Four of these in each quadcopter, 12,000 a year, hold the top plate 25 mm above the bottom plate at nose and tail. Each is fixed by an M3 screw at either end that enters it by 5 mm; at the nose, two upright camera plates 25.08 mm tall are to be pinched between the same two plates, and at the tail a soft mount with 6 mm bores, 21.5 mm high from the bottom plate, must grip the posts. In a full-throttle burst the battery and camera press the top plate down with 61 N, of which one post may have to take half.

Length matters most here. At 25 mm the post is 0.08 mm shorter than the camera plates, so tightening the screws pinches them. The length must be held to ±0.03 mm, since a common turning tolerance of ±0.1 mm could use up the whole pinch.

The ends are 6.2 mm in diameter, which stretches the soft mount's 6 mm bores by 0.2 mm. Each end has 7 mm of M3 thread, 2 mm more than the screw uses, so a screw never bottoms before it clamps. A 2.5 mm hole runs right through and serves as the tapping hole for both.

Between the ends the post narrows to 5.2 mm. The taper finishes where the thread does, so most of the thread keeps a wall of 1.6 mm. The waist saves about 0.3 g. Even there 30 N on 14 mm² is about 2 MPa, so strength decides nothing and 6061 will do. The shape is round throughout and is turned from bar.

The model, in CadQuery:

```python
"""Long post."""

import cadquery as cq

LONG_POST = 25
POST_D, POST_WAIST, POST_GRIP, POST_TAPER, POST_EDGE, POST_THREAD = 6.2, 5.2, 6, 1, 0.3, 7


def turned(profile):
    """A solid of revolution about z from (radius, z) points."""
    return cq.Workplane("XZ").polyline(profile).close().revolve(360, (0, 0, 0), (0, 1, 0))


def post_side(length):
    """A post's (radius, z) from its foot to its top: two thick ends and a waist."""
    half = [(POST_D / 2 - POST_EDGE, 0), (POST_D / 2, POST_EDGE), (POST_D / 2, POST_GRIP), (POST_WAIST / 2, POST_GRIP + POST_TAPER)]
    return half + [(r, length - z) for r, z in half[::-1]]


length = LONG_POST

result = (
    turned([(0, 0), *post_side(length), (0, length)])
    .faces(">Z").workplane().hole(2.5)
    .faces(">Z").workplane().hole(3, POST_THREAD)
    .faces("<Z").workplane().hole(3, POST_THREAD)
)
```
